A pair of these keeps the shoulder straps of a powered backpack from sliding outward. Each joins one shoulder strap to its half of a chest buckle. Measured from the middle of the chest, the shoulder strap's inner edge is at 57 mm, and the strap is 50 mm wide. The buckle's end bar is at 22.6 mm; it is 2.8 mm thick, and a second bar lies 6 mm nearer the middle. The two form a ladder that grips 20 mm webbing wherever that is set. The arm drives pull the shoulders sideways with 17 N in use, and with up to 35 N before their safety coupling opens. It lies against the chest and is washed with the garment. That makes 40 a year for 20 packs.

The buckle's ladder calls for 20 mm webbing. At 35 N it carries 1.75 N per mm of width, which is little for 1 mm webbing. Each piece is cut hot, so that its ends seal, to a length of about 106 mm: 94 mm as drawn, and 12 mm for the way to the ladder's second bar and back.

One end lies flat on the shoulder strap. It reaches 58 mm from the buckle's bar, and so overlaps the strap by about 24 mm, which is enough for a proper sewn patch while it ends well inside the strap's 50 mm width.

The other end turns round the bar and comes back as a 26 mm tail. The last 16 mm of it lie flat on the webbing. This tail isn't sewn down: the ladder pinches it, so the webbing can be drawn through to set the fit. The program draws it round the end bar alone, where it would slip. It must be threaded round the second bar, and back between the end bar and the webbing.

The part in FreeCAD (millimetres):

```python
"""Chest strap."""

import math
import FreeCAD as App
import Part
from FreeCAD import Vector

CLOTH = 1
CHEST_BUCKLE = dict(strap=20, width=26, high=7.5, length=48, socket=33, slot=3.2, bar=2.8, wall=1.3, mouth=5)


def rolled(section, y, lift=0):
    """Edges that follow a section of (x, z, radius) in the plane at y, moved sideways by lift."""
    points = [Vector(x, y, z) for x, z, _ in section]
    along = [(b - a).normalize() for a, b in zip(points, points[1:])]
    normals = [Vector(-d.z, 0, d.x) for d in along]
    start, edges = points[0] + normals[0] * lift, []
    for k in range(1, len(points) - 1):
        a, radius = points[k], section[k][2]
        into, out = along[k - 1], along[k]
        before, after = normals[k - 1], normals[k]
        slope = math.tan(into.getAngle(out) / 2)
        p, q = a - into * (radius * slope), a + out * (radius * slope)
        side = 1 if out.dot(before) > 0 else -1
        center = p + before * (side * radius)
        middle = center - (before + after).normalize() * (side * radius - lift)
        edges.append(Part.LineSegment(start, p + before * lift).toShape())
        edges.append(Part.Arc(p + before * lift, middle, q + after * lift).toShape())
        start = q + after * lift
    end = points[-1] + normals[-1] * lift
    edges.append(Part.LineSegment(start, end).toShape())
    return edges, points[0] + normals[0] * lift, end


def strip(section, width, thick):
    """Webbing of one width, folded through a section that lies in the middle of its thickness."""
    left, left_start, left_end = rolled(section, -width / 2, thick / 2)
    right, right_start, right_end = rolled(section, -width / 2, -thick / 2)
    ends = [
        Part.LineSegment(left_start, right_start).toShape(),
        Part.LineSegment(left_end, right_end).toShape(),
    ]
    profile = Part.Wire(Part.sortEdges(left + right + ends)[0])
    return Part.Face(profile).extrude(Vector(0, width, 0))


def doubled(bar, gap, tail):
    """Section of an end that turns round a bar at the origin and comes back on itself."""
    z, x, radius = (gap + CLOTH) / 2, (bar + CLOTH) / 2 + 0.1, max(1.5, bar / 2 - 0.5)
    return [(x, z, radius), (x, -z, radius), (-4, -z, 2), (-x - 8, z - CLOTH - 0.05, 2), (-tail, z - CLOTH - 0.05, 0)]


fold = doubled(CHEST_BUCKLE["bar"], 4.4, 26)

result = strip([(-58, fold[0][1], 0), *fold], CHEST_BUCKLE["strap"], CLOTH)
Part.show(result)
```
